- In an exoskeleton's leg a flat bar slides in a channel to suit the wearer. This piece locks the bar at the chosen length.
- Bar: 44 wide, 10 thick, standing 1 mm proud of the channel's flanks. It has a central slot 9 wide.
- Index holes of 5.1 run through the bar every 10 mm, on a line 13 mm beside its centre line.
- Two M6 threads lie behind the slot on the centre line, 60 apart. The index hole in use is level with their middle.
- A 5 × 12 steel dowel is to engage that hole by 5 to 9 mm.
- Load: at worst the wearer's 800 N along the bar.
- The wearer's leg passes 19 mm from the bar's face.
- Changed at every refit, with a hex key. 80 a year.

The length has to be both repeatable and free of play. A dowel alone would rattle in its 5.1 hole, so the plate clamps by friction and the dowel sets the step. Two M6 screws at about 6 kN each hold 2 × 6,000 × 0.15 = 1,800 N on the bar's face, against 800. The dowel is the reserve.

The plate is 38 × 78 × 5 in 7075. It is narrower than the 44 mm bar, so it presses on the bar and never on the flanks. The 5 mm bridges the 9 mm slot under the screw heads. It also lets the pressed dowel stand out by 7 mm.

The outline and two 6.6 holes are laser-cut. The dowel's hole is drilled and reamed to 4.98 for the press fit, which a laser edge would not hold. Corners of 12 mm and a tumbled edge suit a face beside the leg.

The model, in CadQuery:

```python
"""Length clamp."""

import cadquery as cq

CLEAR = {3: 3.4, 4: 4.5, 5: 5.5, 6: 6.6}
PIN_PRESS = 0.02
CLAMP_PITCH = 60
CLAMP_SIZE = (38, 78, 5)
INDEX_X = 13
INDEX_D = 5

w, length, t = CLAMP_SIZE
result = (
    cq.Workplane("XY")
    .box(w, length, t, centered=(True, True, False))
    .edges("|Z")
    .fillet(12)
    .cut(
        cq.Workplane("XY")
        .rarray(1, CLAMP_PITCH, 1, 2)
        .circle(CLEAR[6] / 2)
        .extrude(t)
    )
    .cut(
        cq.Workplane("XY")
        .center(INDEX_X, 0)
        .circle((INDEX_D - PIN_PRESS) / 2)
        .extrude(t)
    )
)
```
